Needed: 4,000 a year of the nose piece that clamps a drone's propeller to its rotor and rounds off the hub. The hub's flat top is 10.9 mm across. Through its middle a right-handed M4 stud, 0.7 mm pitch, stands 5 mm proud. The rotor turns anticlockwise seen from above, at up to 7,000 rpm. Clamping alone must pass 22 mN·m to the hub, and the propeller lifts against this piece with 1.6 N. Users take it off in the field to change a propeller, with a tool that fits a pocket, so it must stand repeated tightening.

Friction has to carry the torque. On a seat of about 3.6 mm mean radius, with a friction coefficient of 0.2, 22 mN·m needs some 30 N of clamping, which a hand-tightened M4 thread gives easily. Turned aluminium makes thread and outside run true together at this speed, and anodising protects the surface from handling.

The foot is 10.5 mm across, just inside the hub's edge. A 3 mm straight skirt runs into a curved flank and a nose of 3 mm radius, 13 mm tall in all.

The thread is 6.2 mm deep, so the 5 mm stud cannot bottom before the hub is clamped. The drilling goes on to 7.5 mm to give the tap room. A 1.5 mm cross hole, 10.2 mm up, takes the tightening pin. It lies almost 1 mm above the drill's point, where the body is still nearly 7 mm thick.

The model, in build123d:

```python
"""Spinner."""

from math import atan2, cos, radians, sin, tan
from build123d import *

M4, M4_PITCH = 4, 0.7
EDGE = 0.3  # lead-in and broken edge of the turned pieces
SPINNER_D, SPINNER_H, SPINNER_SKIRT, SPINNER_NOSE_R = 10.5, 13, 3, 3
SPINNER_THREAD, SPINNER_DRILL = 6.2, 7.5
TOMMY_D, TOMMY_Z = 1.5, 10.2  # hole for the tightening pin


def drill_point(d):
    return d / 2 / tan(radians(59))


def spinner_ogive():
    """The flank's radius, and the (radius, z) at which it runs into the nose."""
    r, rise = SPINNER_D / 2, SPINNER_H - SPINNER_NOSE_R - SPINNER_SKIRT
    flank = (r ** 2 + rise ** 2 - SPINNER_NOSE_R ** 2) / (2 * (r - SPINNER_NOSE_R))
    a = atan2(rise, flank - r)
    return flank, (SPINNER_NOSE_R * cos(a), SPINNER_H - SPINNER_NOSE_R + SPINNER_NOSE_R * sin(a))


r, core = SPINNER_D / 2, (M4 - M4_PITCH) / 2
flank, blend = spinner_ogive()
with BuildPart() as spinner:
    with BuildSketch(Plane.XZ):
        with BuildLine():
            Polyline((0, SPINNER_H), (0, SPINNER_DRILL + drill_point(2 * core)), (core, SPINNER_DRILL), (core, SPINNER_THREAD), (M4 / 2, SPINNER_THREAD),
                     (M4 / 2, EDGE), (M4 / 2 + EDGE, 0), (r - EDGE, 0), (r, EDGE), (r, SPINNER_SKIRT))
            RadiusArc((r, SPINNER_SKIRT), blend, -flank)
            RadiusArc(blend, (0, SPINNER_H), -SPINNER_NOSE_R)
        make_face()
    revolve(axis=Axis.Z)
    with Locations((0, 0, TOMMY_Z)):
        Cylinder(TOMMY_D / 2, SPINNER_D, rotation=(0, 90, 0), mode=Mode.SUBTRACT)

result = spinner.part
```
